- Separates a turning ring from a wave spring that doesn't turn, in a bayonet plug coupled 100 times.
- Datum: the shell flange on which the spring sits.
- Runs over a 38.7 mm barrel, inside a 42 mm bore.
- Spring: 39 × 41.6 mm, three waves, 1.6 mm high when flat.
- Ring's lip: cast aluminium, 39 mm bore, face at 3.4 mm at rest; it comes 0.85 mm nearer while locking.
- Load: 82 N at rest, 160 N at the peak of locking. Greased.
- Outdoors, -55 to 125 °C.
- 50,000 a year.

The spring's wave crests would dig into a soft aluminium lip that turns on them, so a hard, smooth face has to go between. I blank it from stainless 301 spring strip and tumble it to take off the burrs.

With the spring flat and the lip fully forward, 3.4 - 1.6 - 0.85 leaves 0.95 mm. A 0.5 mm washer keeps 0.45 mm of that as spare travel. It measures 41.6 mm outside and 39 mm inside, which clears the bore by 0.2 mm and the barrel by 0.15 mm per side. The 1.3 mm width is over twice the thickness, so it blanks cleanly.

The part in CadQuery (millimetres):

```python
"""Thrust washer. Z = 0 is its face on the spring, 2.9 mm above the shell's flange at rest."""

import cadquery as cq

WASHER_D, WASHER_BORE, THRUST_T = 41.6, 39, 0.5

result = (
    cq.Workplane("XY")
    .circle(WASHER_D / 2)
    .circle(WASHER_BORE / 2)
    .extrude(THRUST_T)
)
```
